Design the outer body of the male end of a rack power cord, 300,000 a year. It shrouds three pins, plugs over a panel outlet and gives the hand its grip.

Datum is the open mouth. The outlet needs a clear recess of at least 29 x 21 mm, 20 mm deep. Outlets sit on a 40 x 30 mm grid, and the body may be 90 mm long at most.

A rigid pin holder forms the recess's floor at 20 mm. It is 27 x 19 mm, with a rim of 28.6 x 20.6 mm from 22.5 to 26 mm. Behind it a hard PVC block with pockets tapers from 26 x 18.5 mm to 14.5 x 13 mm at 57 mm. An 8 mm PVC cable enters the block from behind, and its sheath ends at 50 mm.

Hands pull it off with up to 50 N, and the cable gets tugged and bent in any direction. Air reaches 60 °C. The material must be self-extinguishing.

Soft, self-extinguishing PVC is moulded over the pin holder, the block and the cable. It fuses to the PVC parts and locks round the holder's 0.8 mm rim.

The recess is 29.2 x 21.2 mm at its floor and widens towards the mouth by 0.6 degrees a side, so the steel core can leave it. This shroud is free to shrink, so the core must be cut over size. Its wall is 1.6 to 1.9 mm near the mouth, and about 1.5 mm under the shallow panels on its broad sides. That is thin for a soft material; the outlet's nose supports it in use.

At 34 x 26 mm the largest section leaves 6 and 4 mm between neighbours on the grid. Behind it the grip narrows to 20.5 mm and widens again to 22.5 mm, with five cross ribs on each broad face for the fingers.

The tail ends at 79 mm. Three slots, with webs turned flat and upright by turns, let it bend with the cable in every direction.

The model, in FreeCAD:

```python
"""Plug body."""

import math

import FreeCAD as App
import Part
from FreeCAD import Vector

RECESS_W, RECESS_H, RECESS_R = 29.2, 21.2, 1.5  # at the floor, 0.2 over the standard's least
RECESS_L, LEAD_IN = 20, 0.4
DRAFT, SIDE_DRAFT, EDGE_R = 0.6, 2, 0.6
SHROUD_W, SHROUD_H, SHROUD_R, SHROUD_L = 33.5, 25.5, 2.5, 22
PLUG_GRIP = [(SHROUD_L, 34, 26, 2.5), (24.5, 34, 25.5, 2.5), (27.5, 33, 25, 3), (31, 31, 24, 3), (34, 29.5, 23, 3), (38, 27.5, 22, 3), (42, 24.5, 21, 3),
             (46, 21, 20, 3), (50, 20.5, 19.5, 3), (54, 22.5, 19.5, 3), (57, 22.5, 19.5, 3.5), (59, 18, 16, 5)]
SHROUD_PANEL_W, SHROUD_RIM, PANEL_DEPTH, PANEL_R, PANEL_DRAFT = 25, 2, 0.5, 1, 15  # the undersides repeat panels and ribs
PLUG_LABEL = (24.5, 35, 19)
RIB_X, RIB_PITCH, RIB_LENGTHS, RIB_D = 41, 2.5, (15, 14, 13, 12, 11), 1.4
PLUG_TAIL = (58, 65, 79)
TAIL_ROOT_D, TAIL_END_D, TAIL_NECK_D, TAIL_SLOTS, TAIL_PITCH, TAIL_SLOT_W, TAIL_WEB, SLOT_DRAFT = 17.5, 15, 10.5, 3, 4.5, 1.2, 4, 4
CABLE_D = 8
PLUG_SHEATH_X = 50
PLATE_T = 2
RIM_W = 0.8
RIM_X = 22.5
SEAT_X = 24
SEAT_R = 2
CARRIER_REAR = SEAT_X + PLATE_T
PLUG_SEAT = (27, 19)
PLUG_INNER = [(CARRIER_REAR, 26, 18.5, 2.5), (29, 26, 18.5, 2.5), (35, 22.5, 17.5, 2.5), (42, 17.5, 17, 4), (50, 14, 14, 4), (57, 14.5, 13, 3.5)]
PLUG_KEYS = [((29, 7), (41, 4.4), 3.4, 0, 1), ((29, -7), (41, -4.4), 3.4, 0, 1), ((28.5, 0), (40.5, 0), 2.6, 0.8, -1)]


def lean(length, angle=DRAFT):
    return length * math.tan(math.radians(angle))


def outline(points, radii):
    """A closed wire round the points, each corner rounded to its radius."""
    corners = []
    for k, (p, r) in enumerate(zip(points, radii)):
        if not r:
            corners.append((p,))
            continue
        u = (points[k - 1] - p).normalize()
        v = (points[(k + 1) % len(points)] - p).normalize()
        half = u.getAngle(v) / 2
        reach = r / math.tan(half)
        middle = p + (u + v).normalize() * (r / math.sin(half) - r)
        corners.append((p + u * reach, middle, p + v * reach))
    edges = []
    for corner, following in zip(corners, corners[1:] + corners[:1]):
        if len(corner) == 3:
            edges.append(Part.Arc(*corner).toShape())
        edges.append(Part.LineSegment(corner[-1], following[0]).toShape())
    return Part.Wire(edges)


def rounded(x, w, h, r):
    """A rounded rectangle across the axis."""
    points = [(-w / 2, -h / 2), (w / 2, -h / 2), (w / 2, h / 2), (-w / 2, h / 2)]
    return outline([Vector(x, *p) for p in points], [r] * 4)


def tapered(wide_x, narrow_x, w, h, r):
    """Two sections to loft: w by h at wide_x, less the draft at narrow_x."""
    less = 2 * lean(abs(wide_x - narrow_x))
    return [rounded(wide_x, w, h, r), rounded(narrow_x, w - less, h - less, r)]


def drafted(x, w, h, r):
    """A rounded section whose sides lean in from the parting plane."""
    top = w / 2 - lean(h / 2, SIDE_DRAFT)
    points = [(w / 2, 0), (top, h / 2), (-top, h / 2), (-w / 2, 0), (-top, -h / 2), (top, -h / 2)]
    return outline([Vector(x, *p) for p in points], [0, r, r, 0, r, r])


def grip(rows):
    """A straight band, which takes the gate, and a waist that flows from it."""
    wires = [drafted(*row) for row in rows]
    band = Part.makeLoft(wires[:2], True)
    waist = Part.makeLoft(wires[1:], True, False, False, 8)
    return band.fuse(waist)


def top_at(rows, x):
    """The height of a grip's broad face."""
    a, b = next((a, b) for a, b in zip(rows, rows[1:]) if x <= b[0])
    return (a[2] + (b[2] - a[2]) * (x - a[0]) / (b[0] - a[0])) / 2


def label_panels(rows, start, end, width):
    """Cutters for the sunk panel on each broad face of a grip."""
    a, b = (Vector(x, 0, top_at(rows, x) - PANEL_DEPTH) for x in (start, end))
    normal = (b - a).cross(Vector(0, 1, 0))
    height = 4 * PANEL_DEPTH
    more = lean(height, PANEL_DRAFT)
    panel = Part.makeLoft([
        rounded(0, width, end - start, PANEL_R),
        rounded(height, width + 2 * more, end - start + 2 * more, PANEL_R + more),
    ], True)
    panel.Placement = App.Placement((a + b) * 0.5, App.Rotation(Vector(1, 0, 0), normal))
    return panel.fuse(panel.rotated(Vector(0, 0, 0), Vector(1, 0, 0), 180))


def grip_rib(x, side, length):
    z = side * (top_at(PLUG_GRIP, x) - RIB_D / 8)
    rib = Part.makeCylinder(RIB_D / 2, length, Vector(0, 0, -length / 2))
    rib = rib.makeFillet(EDGE_R, [e for e in rib.Edges if isinstance(e.Curve, Part.Circle)])
    # the cylinder's seam faces into the grip
    turn = App.Rotation(Vector(0, 0, -side), Vector(side, 0, 0), Vector(0, -1, 0))
    rib.Placement = App.Placement(Vector(x, 0, z), turn)
    return rib


def tail(root, first, end):
    """The strain relief: a cone with slots, bridged by webs that lie flat and upright in turn."""
    deep = (TAIL_ROOT_D - TAIL_NECK_D) / 2
    points = [(root, 0), (end, 0), (end - lean(TAIL_END_D / 2, SIDE_DRAFT), TAIL_END_D / 2), (root, TAIL_ROOT_D / 2)]
    profile = outline([Vector(*p, 0) for p in points], [0, 0, 2 * EDGE_R, 0])
    part = Part.Face(profile).revolve(Vector(0, 0, 0), Vector(1, 0, 0), 360)
    inner = TAIL_SLOT_W / 2
    outer = inner + lean(deep, SLOT_DRAFT)
    for k in range(TAIL_SLOTS):
        x = first + k * TAIL_PITCH
        # each slot's seam starts inside its web
        out = Vector(0, 0, 1) if k % 2 else Vector(0, 1, 0)
        points = [(x - inner, TAIL_NECK_D / 2), (x + inner, TAIL_NECK_D / 2), (x + outer, TAIL_ROOT_D / 2), (x - outer, TAIL_ROOT_D / 2)]
        section = outline([Vector(px, 0, 0) + out * r for px, r in points], [0] * 4)
        slot = Part.Face(section).revolve(Vector(0, 0, 0), Vector(1, 0, 0), 360)
        if k % 2:
            upright = drafted(x - TAIL_PITCH / 2, TAIL_WEB + 1, 2 * TAIL_ROOT_D, 0)
            web = Part.Face(upright).extrude(Vector(TAIL_PITCH, 0, 0))
        else:
            corner = Vector(x - TAIL_PITCH / 2, -TAIL_ROOT_D, -TAIL_WEB / 2)
            web = Part.makeBox(TAIL_PITCH, 2 * TAIL_ROOT_D, TAIL_WEB, corner)
        part = part.cut(slot.cut(web))
    return part


def rim(x, seat):
    """The section of a carrier's rim, which the body locks round."""
    return rounded(x, seat[0] + 2 * RIM_W, seat[1] + 2 * RIM_W, SEAT_R + RIM_W)


def carrier_block(front, rear, seat):
    nose = Part.makeLoft(tapered(RIM_X, front, *seat, SEAT_R), True)
    return nose.fuse(Part.Face(rim(RIM_X, seat)).extrude(Vector(rear - RIM_X, 0, 0)))


def slot_outline(start, end, r, z):
    """A slot with round ends about start and end."""
    a, b = Vector(*start, z), Vector(*end, z)
    along = (b - a).normalize() * r
    across = Vector(-along.y, along.x, 0)
    return Part.Wire([
        Part.Arc(a + across, a - along, a - across).toShape(),
        Part.LineSegment(a - across, b - across).toShape(),
        Part.Arc(b - across, b + along, b + across).toShape(),
        Part.LineSegment(b + across, a + across).toShape(),
    ])


def key_pocket(start, end, width, floor, side):
    """Cutter for one of an inner mould's pockets."""
    top = side * SHROUD_H / 2
    more = lean(abs(top - floor), SIDE_DRAFT / 2)
    return Part.makeLoft([
        slot_outline(start, end, width / 2, floor),
        slot_outline(start, end, width / 2 + more, top),
    ], True)


def cable_room(start, end):
    return Part.makeCylinder(CABLE_D / 2, end - start, Vector(start, 0, 0), Vector(1, 0, 0))


def plug_outside():
    part = Part.Face(drafted(0, SHROUD_W, SHROUD_H, SHROUD_R)).extrude(Vector(SHROUD_L, 0, 0))
    part = part.makeChamfer(EDGE_R, [e for e in part.Edges if e.CenterOfMass.x < 0.001])
    for side in (1, -1):
        corner = Vector(SHROUD_RIM, -SHROUD_PANEL_W / 2, side * SHROUD_H / 2 - PANEL_DEPTH)
        part = part.cut(Part.makeBox(SHROUD_L - SHROUD_RIM, SHROUD_PANEL_W, 2 * PANEL_DEPTH, corner))
    part = part.fuse(grip(PLUG_GRIP)).cut(label_panels(PLUG_GRIP, *PLUG_LABEL))
    for k, length in enumerate(RIB_LENGTHS):
        x = RIB_X + k * RIB_PITCH
        for side in (1, -1):
            part = part.fuse(grip_rib(x, side, length))
    return part.fuse(tail(*PLUG_TAIL))


def plug_inner_outside():
    part = grip(PLUG_INNER)
    for key in PLUG_KEYS:
        part = part.cut(key_pocket(*key))
    return part


def recess():
    """The C20 recess, with its draft and a lead-in."""
    w, h = (size + 2 * lean(RECESS_L) for size in (RECESS_W, RECESS_H))
    mouth = rounded(0, w + 2 * LEAD_IN, h + 2 * LEAD_IN, RECESS_R + LEAD_IN)
    return Part.makeLoft([mouth, *tapered(LEAD_IN, RECESS_L, w, h, RECESS_R)], True, True)


def blade_carrier_outside():
    return carrier_block(RECESS_L, CARRIER_REAR, PLUG_SEAT)


result = (
    plug_outside()
    .cut(blade_carrier_outside())
    .cut(plug_inner_outside())
    .cut(cable_room(PLUG_SHEATH_X, PLUG_TAIL[-1]))
    .cut(recess())
    .removeSplitter()
)
Part.show(result)
```
